- Holds the arc chute and two contact fingers of an outdoor 12 kV fuse switch. It aims the chute so that a 2 mm blade runs in the 4 mm slot.
- Datum: on the chute's root edge, midway between its two M4 screws, in the slot's mid-plane. x runs toward the fuse's hinge, y into the chute, z across the slot.
- Carrier plate: mounting face at x = 41, facing +x, over y −31 to −1 and z −26 to −6. It has two 4.1 mm holes for M4 at y −24.5 and −6.5, z −14.
- A hood's flank stands at z = −25, from x = 42.5 on.
- Chute halves: pads 3 mm apart, with M4 screws at (±23, 9). On the −x side their rim closes the slot from y = 17.
- Fingers: 26 mm wide, 3 mm apart, starting at y = 13, with 3 mm rivets at (±6, 20). They hold the blade near y = 75. Closed, the blade lies in the slot up to y = 130.
- Load: about 5 N from the blade, and 100 A for a fraction of a second.
- Rain, ice, −40 to +40 °C.
- 20,000 a year.

Aim is the hard part of this brief: the blade has only 1 mm on each side.

The bracket is stamped from 3 mm S235 and galvanised. The sheet thickness itself sets the 3 mm between the fingers and fills the gap between the chute's pads. One bend turns a flange down onto the carrier, ending 1.5 mm short of the hood.

The two flange holes are 4.1 mm and are drilled after galvanising, so zinc cannot change their size. M4 threads measure 3.84 to 3.98 mm outside, so with the carrier's equal holes the plates can shift 0.12 to 0.26 mm either way at each screw. Over the 18 mm pitch that tilts the chute by 0.24/18 × 145 = 1.9 mm to 0.52/18 × 145 = 4.2 mm at the top of the closed blade, where only 1 mm is free. Ordinary 4.5 mm holes in both plates would allow 8 mm or more.

So the holes alone do not aim the chute, and the blade could rub or jam. The chute is therefore aimed by a jig that sits in the fuse's hinge and upper contact, as the closed fuse tube does. While the flange screws are tightened, it holds the slot by a 3.8 mm tongue in the blade's place at y = 130, which leaves 0.1 mm either way. The hinge alone would not do: its two seats are 61 mm apart and the tongue is 330 mm away, so 0.2 mm of play between them would move the tongue 0.2 × 330/61 = 1.1 mm. Against the blade's 5 N each screw then needs only 5 × 90/18 = 25 N of grip. The close holes keep the slot's root within 0.26 mm of its place.

The chute and rivet holes need no such fit and are punched, the rivet holes at 3.4 mm to leave room for zinc.

A 26 mm tongue backs the fingers. Between its rivet holes and edges it keeps (26 − 6.8) × 3 = 58 mm², ample for a brief 100 A.

The part in build123d (millimetres):

```python
"""Chute bracket."""

from build123d import *

INSERT_X = 163
INSERT_T = 8
HOOD_T = 2.5
STRIP_T = 1.5
HOOD_IN = -INSERT_T / 2
HOOD_OUT = HOOD_IN - HOOD_T
STRIP_OUT = HOOD_OUT - STRIP_T
SMALL_RIVET_HOLE = 3.2
ZINC = 0.2
CHUTE_Z = 45
CHUTE = (-212, 96, CHUTE_Z)
CHUTE_EDGE = [(-31.5, 0, 2), (40, 0, 2), (108.5, 91, 30), (127.5, 146, 12), (102, 156, 12), (101, 193, 14), (19, 236, 24), (-6, 170, 100), (-31.5, 84, 60)]
ROOT_SCREWS, M4_HOLE = [(-23, 9), (23, 9)], 4.5
PLATE_T, FLANGE_FROM, FLANGE_TO = 3, -30, -1
FLANGE_SCREWS, FITTED_HOLE = [(-24.5, -14), (-6.5, -14)], 4.1  # close holes for M4; a jig in the slot aims the chute while the screws are tightened
FLANGE_X = STRIP_OUT - INSERT_X - CHUTE[0]
FINGER_W = 26
FINGER_RIVETS = [(-6, 20), (6, 20)]


def outline(corners):
    """A face from its corners, (x, y) or (x, y, radius)."""
    with BuildSketch() as sketch:
        with BuildLine():
            FilletPolyline(*[c[:2] for c in corners], radius=[c[2] if len(c) > 2 else 0 for c in corners], close=True)
        make_face()
    return sketch.sketch


def strip(middle, thick, radius):
    """The section of a bent strip from its middle line and inside radius."""
    with BuildSketch() as sketch:
        with BuildLine():
            FilletPolyline(*middle, radius=radius + thick / 2)
        trace(line_width=thick)
    return sketch.sketch


def prism(face, start, end, plane=Plane.XY, taper=0):
    with BuildPart() as part:
        with BuildSketch(plane.offset(start)):
            add(face)
        extrude(amount=end - start, taper=taper)
    return part.part


def pierce(places, d, plane=Plane.XY):
    """Holes right through the piece in hand."""
    with BuildSketch(plane) as holes:
        with Locations(*places):
            Circle(d / 2)
    extrude(holes.sketch, amount=100, both=True, mode=Mode.SUBTRACT)


machined = True

t, rib = PLATE_T, FINGER_W / 2
plan = [(CHUTE_EDGE[0][0], FLANGE_FROM, 16), (36, FLANGE_FROM), (36, FLANGE_TO), (32, FLANGE_TO, 2), (32, 16, 3), (rib, 16, 2), (rib, 25, 3), (-rib, 25, 3), (-rib, 16, 2), (CHUTE_EDGE[0][0], 16, 3)]
with BuildPart() as bracket:
    add(prism(outline(plan), -t / 2, t / 2))
    add(prism(strip([(0, 35), (0, FLANGE_X + t / 2), (-23.5, FLANGE_X + t / 2)], t, t), FLANGE_FROM, FLANGE_TO, Plane.ZX))
    pierce(ROOT_SCREWS, M4_HOLE)
    pierce(FINGER_RIVETS, SMALL_RIVET_HOLE + ZINC)
    if machined:
        pierce(FLANGE_SCREWS, FITTED_HOLE, Plane.YZ)

result = bracket.part
```
